- Back plate that carries a plain-backed three-jaw chuck on the turning platter of a glass run-out tester.
- Datum: the platter's upper face and axis.
- Platter: 200 mm across, with a spigot 99.85 mm in diameter and 4 mm high, and six M5 threads on a 180 mm circle.
- Chuck: 160 mm across. Its back has a recess 130 mm in diameter and 5 mm deep, and three M8 threads, 16 mm deep, on a 142 mm circle.
- The plate goes on the chuck first. A 39.7 mm cup is then slid into the chuck's 40 mm bore from below, and comes to stand on the platter's spigot.
- On the machine the fitter taps the chuck sideways until it runs true, then locks it from above.
- A container's mouth can be 305 mm above the chuck's back; a filled one weighs up to 30 N.
- Water, broken glass and alcohol reach the rim.
- Yearly need: 100.

Two bolt circles have to be worked from opposite sides: the chuck's from below before mounting, the platter's from above afterwards. A turned ring of C45, 200 mm across and 12 mm thick, has room for both.

- **One chucking** for bore, chuck spigot, upper face and rim. The back is then faced parallel to them: a wedge of 0.01 mm across the chuck's 160 mm back would move the highest mouth by 305/160 × 0.01 = 0.019 mm.
- **Chuck spigot:** 129.97 mm, so the chuck has only 0.03 mm of play. It is 4 mm high in a 5 mm recess, so the chuck seats on its rim.
- **Bore:** 100 mm right through. It gives 0.15 mm of play on the platter for truing, and lets the cup pass.
- **M8 heads:** sunk 8.5 mm from below so that the plate lies flat; 3.5 mm remains under them.
- **M5 holes:** 5.5 mm, which allows more shift than the spigot does. On 180 mm they lie clear of the chuck, in reach of a key.
- **Finish:** bare C45 would rust where water reaches the rim, so the finished plate is blackened and oiled, which leaves its fits as turned. Alcohol takes the oil off; the rim is oiled again after a spill or cleaning.

CAD program (FreeCAD, mm):

```python
"""Chuck adapter. Back plate for a plain chuck 160."""

from math import cos, radians, sin
import FreeCAD as App
import Part
from FreeCAD import Vector

CLEARANCE = {3: 3.4, 4: 4.5, 5: 5.5, 6: 6.6, 8: 9}
COUNTERBORE = {3: (6.5, 4.5), 4: (7.5, 4.5), 5: (9.5, 5.5), 6: (11, 6.5), 8: (15, 8.5)}
SPIGOT_PLAY = 0.03
EDGE = 0.5
DISC_D = 200
ADAPTER_T = 12
DISC_PCD = 180
DISC_SPIGOT_D = 100
RECESS_D = 130
RECESS_H = 5
CHUCK_PCD = 142
UP = Vector(0, 0, 1)
DOWN = Vector(0, 0, -1)


def level(z, points):
    """Places of a plan pattern at one height."""
    return [Vector(x, y, z) for x, y in points]


def circle_of(pcd, count, start=0):
    return [(pcd / 2 * cos(radians(start + 360 * k / count)), pcd / 2 * sin(radians(start + 360 * k / count))) for k in range(count)]


def drill(body, places, diameter, depth, way=UP):
    return body.cut([Part.makeCylinder(diameter / 2, depth, place, way * -1) for place in places])


def counterbore(body, places, size, depth, way=UP):
    body = drill(body, places, CLEARANCE[size], depth, way)
    return drill(body, places, *COUNTERBORE[size], way)


def turned(*corners):
    """Solid turned about Z from (diameter, z) corners; a third number chamfers that corner."""
    points = [Vector(c[0] / 2, 0, c[1]) for c in corners]
    outline = []
    for i, c in enumerate(corners):
        if len(c) == 3:
            for neighbour in (points[i - 1], points[(i + 1) % len(points)]):
                along = neighbour - points[i]
                along.normalize()
                outline.append(points[i] + along * c[2])
        else:
            outline.append(points[i])
    section = Part.Face(Part.makePolygon(outline + outline[:1]))
    return section.revolve(Vector(0, 0, 0), Vector(0, 0, 1), 360)


# C45, blackened and oiled all over once it is machined
spigot, top = RECESS_D - SPIGOT_PLAY, ADAPTER_T + RECESS_H - 1
adapter = turned((DISC_SPIGOT_D, 0, EDGE), (DISC_D, 0, 0.3), (DISC_D, ADAPTER_T, 0.3), (spigot, ADAPTER_T), (spigot, top, EDGE), (DISC_SPIGOT_D, top))
adapter = counterbore(adapter, level(ADAPTER_T, circle_of(DISC_PCD, 6)), 5, ADAPTER_T)
adapter = counterbore(adapter, level(0, circle_of(CHUCK_PCD, 3)), 8, ADAPTER_T, DOWN)

result = adapter
Part.show(result)
```
